Please design the lug that holds a small linear actuator at both ends in a pallet stacker. Lugs work in pairs, one on each side of the actuator's eye, and are welded by their foot to flat steel.

The eye is 28 mm wide and up to 24 mm across, and swings slightly on an 11.9 mm pin. The pin's axis lies 15 mm above the steel that the lug stands on. The pair's inner faces are 29 mm apart. The pin's head and clip lie outside, and it has room for 47.5 mm over both lugs.

The actuator pulls or pushes with 600 N at most. At one end the force is square to the foot, at the other along it. Dust, no water. Each machine has two actuators and eight lugs, which makes 1,200 a year.

At 300 N a lug the stress is trivial, so the pin and the weld settle the size. I take 8 mm S235 plate: two lugs and the 29 mm gap make 45 mm, which leaves 2.5 mm of the pin's room for weld and paint.

The outline is a 13 mm radius round the bore on a straight foot 26 mm wide. That leaves 6.9 mm of steel beside the hole and a good length of weld. With the force along the foot, 300 N at 15 mm gives 4.5 Nm, or 5 MPa at the weld line. The eye clears the steel below by 3 mm.

The bore is drilled to 12.2 mm, so the pin still passes when both lugs are welded and coated. Each side has a 0.5 mm countersink to lead it in. The blank is laser cut, and symmetrical, so it fits either side of the eye.

The part in CadQuery (millimetres):

```python
"""Gripper lug. The origin lies on the pin's axis, in the middle of the plate's thickness; the foot is at y = -15."""

import cadquery as cq

LEAD = 0.5  # lead-in of the pin's bore
LUG_T = 8
GRIP_LUG_R, GRIP_LUG_H, GRIP_LUG_HOLE = 13, 15, 12.2


lug = (
    cq.Workplane("XY")
    .moveTo(-GRIP_LUG_R, 0)
    .lineTo(-GRIP_LUG_R, -GRIP_LUG_H)
    .lineTo(GRIP_LUG_R, -GRIP_LUG_H)
    .lineTo(GRIP_LUG_R, 0)
    .threePointArc((0, GRIP_LUG_R), (-GRIP_LUG_R, 0))
    .close()
    .extrude(LUG_T / 2, both=True)
)

# A bore with a lead-in on both faces
lug = (
    lug.faces(">Z")
    .workplane(origin=(0, 0, 0))
    .hole(GRIP_LUG_HOLE)
    .edges("%CIRCLE")
    .edges(cq.selectors.RadiusNthSelector(0))
    .chamfer(LEAD)
)

result = lug
```
